- The open end of a lift cylinder's tube needs a collar into which a gland screws, and from which the gland can be removed to change seals.
- Heights count from the gland's inner end, positive outward.
- Tube: 90 outside, 75 bore, ending at -4.
- Gland: thread M80 x 1.5 from 0 to 16, an O-ring 77 x 2.5 in a groove from 16 to 19.5, and a land of 81.4 diameter up to 23. There its 100 mm head comes to rest.
- Lift chains pass outside and leave 130 mm of clear diameter.
- Pressure: 160 bar at the relief valve. With the piston held against the gland, this acts on the whole sealed circle, 83 kN outward.
- Mineral oil inside, warehouse air outside.
- One per truck, 300 trucks a year.

The collar has to pass 83 kN from thread to tube. Over 16 mm of engagement, with half of it counted as metal, the thread sees 83,000 / (π x 80 x 16 x 0.5) = 41 MPa. S355 carries that and welds readily to the tube.

The neck is turned from bar, 100 outside to match the gland's head. A socket of 90.2 slips 12 mm over the tube and centres it. The socket's lower inner edge is bevelled by 3.5, so the weld has that depth on the tube. Oil creeps past the tube's end down to the weld, so there the pressure acts on the full 90 mm circle: 16 x π x 90² / 4 = 102 kN. The weld sees 102,000 / (π x 90 x 3.5) = 103 MPa, half of S355's yield in shear.

Above the thread the bore opens to 81.5, which is the O-ring's seat. The ring therefore never drags over the thread. The mouth widens at 20° over its last 2 mm and squeezes the ring in gradually, where a sharp edge would cut it.

The part in CadQuery (millimetres):

```python
"""Centre neck."""

import math
import cadquery as cq

FINE = 1.5  # pitch of ports, glands and panel devices
NECK_BEVEL = 3.5
NECK_SOCKET = 12
NECK_THREAD = 23
NECK_MOUTH = 7
NECK_WALL = 5
CENTRE = {"od": 90, "thread": 80}  # a plunger, sealed on the rod: it needs 11 bar empty and 115 laden, the two cylinders at the mast's sides need 13 more, and the hoses lose 2, so this one extends first


def tan(angle):
    return math.tan(math.radians(angle))


def cylinder_neck(ram):
    """z = 0 where the gland begins; the mouth leads the O-ring in at 20 degrees."""
    low, top, od, mouth = -4 - NECK_SOCKET, NECK_THREAD, ram["od"] + 2 * NECK_WALL, ram["thread"] + FINE
    socket = ram["od"] + 0.2
    return (
        cq.Workplane("XZ")
        .polyline([
            (socket / 2, low + NECK_BEVEL),
            (socket / 2 + NECK_BEVEL, low),
            (od / 2 - 0.5, low),
            (od / 2, low + 0.5),
            (od / 2, top - 0.5),
            (od / 2 - 0.5, top),
            (mouth / 2 + 2 * tan(20), top),
            (mouth / 2, top - 2),
            (mouth / 2, top - NECK_MOUTH),
            (ram["thread"] / 2, top - NECK_MOUTH),
            (ram["thread"] / 2, -4),
            (socket / 2, -4),
        ])
        .close()
        .revolve(360, (0, 0), (0, 1))
    )


result = cylinder_neck(CENTRE)
```
